- Job: the foot under the steel column that carries a six-axis robot arm.
- Column: 240 mm square hollow section, 8 mm wall, standing upright in the middle of the foot.
- Floor: flat concrete that takes M16 anchors, which must be drilled and tightened with the column in place.
- Load: 2,140 N straight down from column, arm and payload. The arm at full reach adds an overturning moment of 600 N m, in any direction.
- During set-up the pedestal stands without anchors, and must have at least a third in hand against tipping.
- Floor room: 750 x 750 mm.
- Dry workshop with welding dust.
- 120 a year.

Tipping before the anchors are in sets the size. A 650 mm square plate 20 mm thick weighs about 66 kg, or 650 N. Together with the 2,140 N above it, that holds (2,140 + 650) x 0.325 = 907 N m about the nearest edge, against 600: half as much again. The thickness helps here through its weight.

It is laser-cut from S235 plate, which welds readily to the column and needs no machining. Four 18 mm holes for the M16 anchors lie on a 580 mm square. That puts them 170 mm outside the column's faces, where a drill and a spanner have room, and 35 mm in from the plate's edge. The corners are rounded to 20 mm. A 60 mm hole in the middle opens into the column.

CAD program (build123d, mm):

```python
"""Pedestal foot."""

from build123d import *

CLEARANCE = {3: 3.4, 4: 4.5, 5: 5.5, 6: 6.6, 8: 9, 10: 11, 12: 13.5, 16: 18}  # ISO 273 medium, but for M16 the 18 usual with anchors
PEDESTAL_FOOT = 650
PEDESTAL_PLATE = 20
PEDESTAL_ANCHORS = 580
CUT = Mode.SUBTRACT
DOWNWARD = (Align.CENTER, Align.CENTER, Align.MAX)
CENTRE = [(0, 0)]


def level(z):
    return Plane.XY.offset(z)


def corners(wide, high, at=(0, 0)):
    return [(at[0] + i * wide / 2, at[1] + k * high / 2) for i in (-1, 1) for k in (-1, 1)]


def spots(plane, points):
    return [plane.location * Pos(*p) for p in points]


def holes(plane, d, depth, points=CENTRE):
    with Locations(*spots(plane, points)):
        Cylinder(d / 2, depth, align=DOWNWARD, mode=CUT)


def outline(*points):
    """A face through corners (x, y), rounded where a radius follows."""
    face = Face(Wire.make_polygon([p[:2] for p in points]))
    for p in points:
        if len(p) > 2 and p[2]:
            face = face.fillet_2d(p[2], [face.vertices().sort_by_distance((*p[:2], 0))[0]])
    return face if face.normal_at().Z > 0 else -face


def oblong(wide, high, r=0, at=(0, 0)):
    return outline(*[(at[0] + i * wide / 2, at[1] + k * high / 2, r) for i, k in ((-1, -1), (1, -1), (1, 1), (-1, 1))])


def prism(plane, face, height, taper=0, mode=Mode.ADD):
    extrude(plane * face, amount=height, dir=plane.z_dir, taper=taper, mode=mode)


with BuildPart() as foot:
    prism(Plane.XY, oblong(PEDESTAL_FOOT, PEDESTAL_FOOT, 20), PEDESTAL_PLATE)
    holes(level(PEDESTAL_PLATE), CLEARANCE[16], PEDESTAL_PLATE, corners(PEDESTAL_ANCHORS, PEDESTAL_ANCHORS))
    holes(level(PEDESTAL_PLATE), 60, PEDESTAL_PLATE)

result = foot.part
```
